Boats stand on this panel in three bays, up to 20 N in each, and it may sag no more than 1 mm over the years. Taking its centreline and front edge as datum, side walls hold its ends in grooves 4.9 mm high with floors at ±199.75 mm, and a back panel holds the rear edge in a like groove, with its floor 187 mm behind the front. Dividers 4.5 mm thick meet it at ±67 mm from above and below, from the rear edge to 4.2 mm behind the front, with 2.5 mm between upper and lower ends; they pass down up to 310 N. The lower ones' upper rear corners are clipped at 45° for a rod, so their heads start 7.6 mm ahead of the rear edge. A label strip 4.5 mm thick hangs below, flush with the front, its upper edge level with the lower dividers' heads. A triangular rod with 6 mm legs lies below the rear edge, its corner 0.7 mm ahead of that edge and 0.7 mm below those heads. The panel is clear, drains charge to the side walls' lacquered front edges, which lead it to a grounded mat, and is wiped with isopropyl alcohol. 400 a year.

Sag decides the thickness. A bay spans 129.5 mm, and in 4.5 mm PVC it sinks 5FL³/384EI = 0.13 mm under 20 N, or about 0.4 mm if long loading cuts the stiffness to a third. The sheet also fits the 4.9 mm grooves with play for cement.

It is clear PVC with dissipative faces. Cement doesn't bond to these, so each seam gets a routed floor. The cement also insulates the panel's ends and rear, and the front edge is bare PVC where the sheet is cut. So once the case is cemented, that edge gets a clear dissipative lacquer that withstands isopropyl alcohol, from the upper face over the edge and across the seams to the side walls' front edges; without it, charge stays on the panel. Underneath, cemented seams cut the dissipative face off all round each bay. So in each bay a stripe of the same lacquer runs from the underside down the label strip's back, round its lower edge and up its front to the panel's front edge. Dados 1 mm deep face each other on the two sides and leave the 2.5 mm web; the dividers' load only squeezes it, at 310 / (175.2 × 4.5) = 0.4 MPa if one divider took it all. The upper ones stop 1.75 mm short of the front edge; the lower ones run into the label strip's rebate.

Underneath, a rebate 1 mm deep takes the label strip and leaves 3.5 mm of front edge above it. A land 0.3 mm deep and 6.9 mm wide takes the rod.

The router cuts one face, then the panel is turned over. Both set-ups use the upper face as datum, so the web doesn't vary with the sheet.

CAD program (build123d, mm):

```python
"""Shelf. Underside up, front edge at -y."""

from build123d import *

COLUMNS = 3
CUBBY = 129.5  # inside width and height; the label strip lowers the entry to 115
DEPTH = 190.5  # takes a 25-slot boat, 143 long
SHEET = 4.5  # bought within 0.2
ROD_LEG = 6  # triangular rod
DADO_DEPTH = 1
LAND_DEPTH = 0.3
PLAY = 0.2  # at each flank; the cement fills it flush
PITCH = CUBBY + SHEET
WIDTH = COLUMNS * PITCH + SHEET
DADO = SHEET + 2 * PLAY
SEAT = SHEET - DADO_DEPTH  # sheet left under a dado
LAND_SEAT = SHEET - LAND_DEPTH  # and under a land
STEP = DADO_DEPTH - LAND_DEPTH
PANEL_DEPTH = DEPTH - SEAT
SPAN = WIDTH - 2 * SEAT  # of the shelves
DIVIDER_DEPTH = PANEL_DEPTH - LAND_SEAT  # ends behind the label strip
ROD_LAND = STEP + ROD_LEG + PLAY
STRIP_OFFSET = (PANEL_DEPTH - SHEET) / 2
ROD_OFFSET = (PANEL_DEPTH - ROD_LAND) / 2

with BuildPart() as shelf:
    with BuildSketch():
        Rectangle(SPAN, PANEL_DEPTH)
    extrude(amount=-SHEET)
    with BuildSketch(Plane.XY, Plane.XY.offset(-SEAT)):  # stopped dados for the dividers on both faces
        with Locations((0, LAND_SEAT / 2)), GridLocations(PITCH, 0, COLUMNS - 1, 1):
            SlotCenterToCenter(DIVIDER_DEPTH, DADO, rotation=90)
    extrude(amount=-DADO_DEPTH, mode=Mode.SUBTRACT)
    with BuildSketch(), Locations((0, -STRIP_OFFSET)):  # rebate for the label strip
        Rectangle(SPAN, DADO)
    extrude(amount=-DADO_DEPTH, mode=Mode.SUBTRACT)
    with BuildSketch(), Locations((0, ROD_OFFSET)):  # land for the corner rod
        Rectangle(SPAN, ROD_LAND)
    extrude(amount=-LAND_DEPTH, mode=Mode.SUBTRACT)

result = shelf.part
```
